A black cross decorates the outer side of each forearm on a toy-robot camera, so 200,000 are needed a year. The forearm is a rounded, slightly barrel-shaped hollow about 18 mm from front to back. Its outer skin lies 47.1 mm from the robot's centre plane at the cross's centre, 35.6 mm below the shoulder's axis, and the forearm ends 42.8 mm below that axis. A 3.1 mm hole in the skin, through a wall 1.8 mm thick, marks the centre. Fingers will grip the cross with up to 10 N whenever someone lifts the robot by an arm, and it must not work loose or catch on them. The robot has to stay within 60 mm of its centre plane.

The cross must hug a curved surface, so its back follows the forearm with 0.06 mm left for glue, and its front runs parallel, 1.4 mm out. No edge stands off for a finger to get under.

Each bar is 15 mm long and 3.8 mm wide. The upright bar sits 0.4 mm high: its lower end then stops 42.7 mm below the shoulder, just inside the end of the forearm. A round centre with a stepped stud joins the bars, and stands 0.9 mm above them.

A 3 mm peg finds the hole and centres the cross. It has 0.05 mm of play all round, so sideways pushes fall to the glue: 10 N over about 100 mm² is 0.1 MPa, where a glue for ABS bears several. The peg has a 1.1 mm bore, because a solid peg behind the centre would leave a sink mark on the front.

Black ABS is injection moulded, in a tool that parts along the cross's curved edge. The shape is the same front to back, so one part serves both arms.

The part in CadQuery (millimetres):

```python
"""Cross trim."""

import math
import cadquery as cq

FOREARM = [(17.3, 32, 41.8, -5.5, 5.5, 2.6, 0), (19.5, 30.2, 44, -7.9, 7.9, 2.7, 0), (23, 29.4, 45.8, -9, 9, 2.8, 0), (30, 29.5, 47.2, -9.2, 9.2, 2.8, 0),
           (36, 30.1, 47.1, -8.8, 8.8, 2.8, 0), (41, 30.7, 45.8, -8.2, 8.2, 2.8, 0), (42.8, 31.2, 44.6, -7.6, 7.6, 2.8, 0)]
CROSS_Z, CROSS_T, CROSS_W, CROSS_PEG = -35.6, 1.4, 3.8, 3


def ease(t):
    t = min(max(t, 0), 1)
    return t * t * (3 - 2 * t)


def evenly(rows, count):
    """Rows at even steps, on curves that pass through the given ones and never overshoot them."""
    run = [0]
    for a, b in zip(rows, rows[1:]):
        run.append(run[-1] + math.hypot(b[0] - a[0], max(abs(v - u) for u, v in zip(a[1:5], b[1:5]))))
    rates = [[(v - u) / (t - s) for u, v in zip(a, b)] for a, b, s, t in zip(rows, rows[1:], run, run[1:])]
    slopes = [rates[0], *([2 * p * q / (p + q) if p * q > 0 else 0 for p, q in zip(a, b)] for a, b in zip(rates, rates[1:])), rates[-1]]
    out = []
    for i in range(count):
        s = run[-1] * i / (count - 1)
        k = min(sum(r <= s for r in run), len(rates)) - 1
        h = run[k + 1] - run[k]
        t = (s - run[k]) / h
        out.append([a + (b - a) * ease(t) + h * t * (1 - t) * ((1 - t) * p - t * q) for a, b, p, q in zip(rows[k], rows[k + 1], slopes[k], slopes[k + 1])])
    return out


def inset(rows, depth):
    """The rows of the surface that lies depth inside the given one (outside, if negative)."""
    fine, out = evenly(rows, 240), []
    for row in fine:
        if fine[0][0] + depth <= row[0] <= fine[-1][0] - depth:
            near = [(q, math.copysign(math.sqrt(depth**2 - (q[0] - row[0]) ** 2), depth)) for q in fine if abs(q[0] - row[0]) < abs(depth)]
            edges = [way * (max if depth > 0 else min)(way * q[i] + d for q, d in near) for i, way in ((1, 1), (2, -1), (3, 1), (4, -1))]
            out.append([row[0], *edges, *row[5:]])
    return out


def section(row, count, form):
    """The closed outline of one row: a superellipse, rounded a little more for draft."""
    height, x0, x1, y0, y1, n, slope = row
    points = []
    for k in range(count):
        c, s = math.cos(turn := math.tau * (k / count - 0.25)), math.sin(turn)
        r = 0.9 * (abs(c) ** n + abs(s) ** n) ** (-1 / n) + 0.1
        y = (y1 if s > 0 else -y0) * r * s
        points.append(cq.Vector(*form((x0 + x1) / 2 + (x1 - x0) / 2 * r * c, y, height + slope * y)))
    return cq.Wire.assembleEdges([cq.Edge.makeSpline(points, periodic=True, parameters=list(range(count + 1)))])


def hull(rows, depth, form, steps=12, count=32):
    """A smooth solid through rows. With form, which moves each point, it is widest at y = 0."""
    return cq.Solid.makeLoft([section(row, count, form) for row in evenly(inset(rows, depth), steps)])


def hanging(x, y, z):
    return x, y, -z


def forearm_hull(depth):
    return cq.Workplane(obj=hull(FOREARM, depth, hanging))


plan = cq.Workplane("YZ", origin=(40, 0, CROSS_Z))
cross = (
    plan.rect(15, CROSS_W).extrude(10).edges("|X").fillet(0.5)
    .union(plan.center(0, 0.4).rect(CROSS_W, 15).extrude(10).edges("|X").fillet(0.5))
    .union(plan.circle(4.2).extrude(10))
    .union(plan.polarArray(4.1, 45, 360, 4).circle(0.8).extrude(10))
    .intersect(forearm_hull(-CROSS_T))
)

boss = (
    cq.Workplane("XZ", origin=(FOREARM[4][2] + CROSS_T, 0, CROSS_Z))
    .polyline([(0.9, 0), (0.8, 1), (0.4, 1.7), (0.4, 2.7), (-0.9, 3.3), (-0.9, 0)])
    .close()
    .revolve(360, (0, 0, 0), (1, 0, 0))
)
cross = cross.union(boss).cut(forearm_hull(-0.06))

peg = cq.Workplane("YZ", origin=(FOREARM[4][2] - 2, 0, CROSS_Z))
cross = cross.union(peg.circle(CROSS_PEG / 2).extrude(2.6)).cut(peg.circle(1.1 / 2).extrude(2.6))

result = cross
```
